This hub joins two folding blades to a drone's motor, and must let us build and balance the propeller on the bench as one unit.

Datum: the motor bell's flat underside, on the axis; depths are downward. A 10 mm shaft end stands out 4 mm, with an M4 thread in its middle. The bell has M4 threads 22 mm either side of the axis.

The blades pivot on those same two points, on steel sleeves, 6.03 mm outside, with a 4.2 mm bore for M4 screws. Each blade's root is 4.5 mm thick with a 12 mm radius. With washers and a friction spring it needs 6.1 mm of height, closed from below by a 2 mm plate. Blades must swing at least 90° each way.

At 4,000 rpm a 0.04 kg blade, taken as centred at 0.13 m, pulls with 0.04 × 0.13 × 419² = 0.9 kN. Torque is 2.5 N m and thrust 78 N per rotor. 400 a year, used in the wet.

The blades' pull governs. If the hub's 3 mm plate took all of it, 0.9 kN on a 6 mm sleeve would press with 50 MPa, and the lower plate shares it. 7075 has ample reserve, and milling from plate gives flat faces and true hole spacing for balance.

The sleeves are pressed in at 22 mm radius. The M4 screws through them go on into the bell and carry the torque, 57 N each, so neither direction of rotation can undo the middle screw. A 10 mm bore, 4.5 mm deep, centres the hub on the shaft.

Below the plate stands a boss 6.1 mm high, which sets the gap for roots, washers and springs. It is 14 by 32 mm with 4 mm corners. That narrow shape lets each blade swing about 102° before its shank touches. Two M3 threads in the boss, 10.5 mm off the axis, hold the lower plate, so the propeller stays together off its motor.

The model, in CadQuery:

```python
"""Propeller hub. The two pivot screws go on into the bell and carry the torque, so that neither hand of rotor undoes the middle screw."""

import cadquery as cq

SIDES = (-1, 1)  # left, right
CLEAR = {3: 3.4, 4: 4.5, 5: 5.5}  # clearance holes
BELL_Z = (-18, -1)
BEARING = (10, 19, 5)
SHAFT_END = -22
PIVOT_X = 22
PIVOT_D = 6
ROOT_T = 4.5
SHIM = 0.5
SPRING_GAP = 0.6
HUB_T = 3
HUB_BOSS = (14, 32, 4)
HUB_PILOT = BELL_Z[0] - SHAFT_END + 0.5
PIVOT_L, HUB_SCREW_Y = ROOT_T + 2 * SHIM + SPRING_GAP, 10.5  # two screws keep a propeller together off its motor


def both(half):
    """The right half of a symmetric outline, completed."""
    return [*half, *((-p[0], *p[1:]) for p in half[::-1] if p[0])]


boss = (
    cq.Workplane("XY", origin=(0, 0, -HUB_T))
    .rect(HUB_BOSS[0], HUB_BOSS[1])
    .extrude(-PIVOT_L)
    .edges("|Z")
    .fillet(HUB_BOSS[2])
)

hub = (
    cq.Workplane("XY")
    .polyline(both([(0, -20), (PIVOT_X + 11, -9), (PIVOT_X + 11, 9), (0, 20)]))
    .close()
    .extrude(-HUB_T)
    .edges("|Z")
    .edges("<Y or >Y")
    .fillet(14)
    .edges("|Z")
    .edges("<X or >X")
    .fillet(7)
    .union(boss)
)

hub = (
    hub.faces(">Z")
    .workplane(origin=(0, 0, 0))
    .cboreHole(CLEAR[4], BEARING[0], HUB_PILOT)
    .faces(">Z")
    .workplane(origin=(0, 0, 0))
    .pushPoints([(s * PIVOT_X, 0) for s in SIDES])
    .hole(PIVOT_D)
    .faces(">Z")
    .workplane(origin=(0, 0, 0))
    .pushPoints([(0, s * HUB_SCREW_Y) for s in SIDES])
    .hole(3)
)

result = hub
```
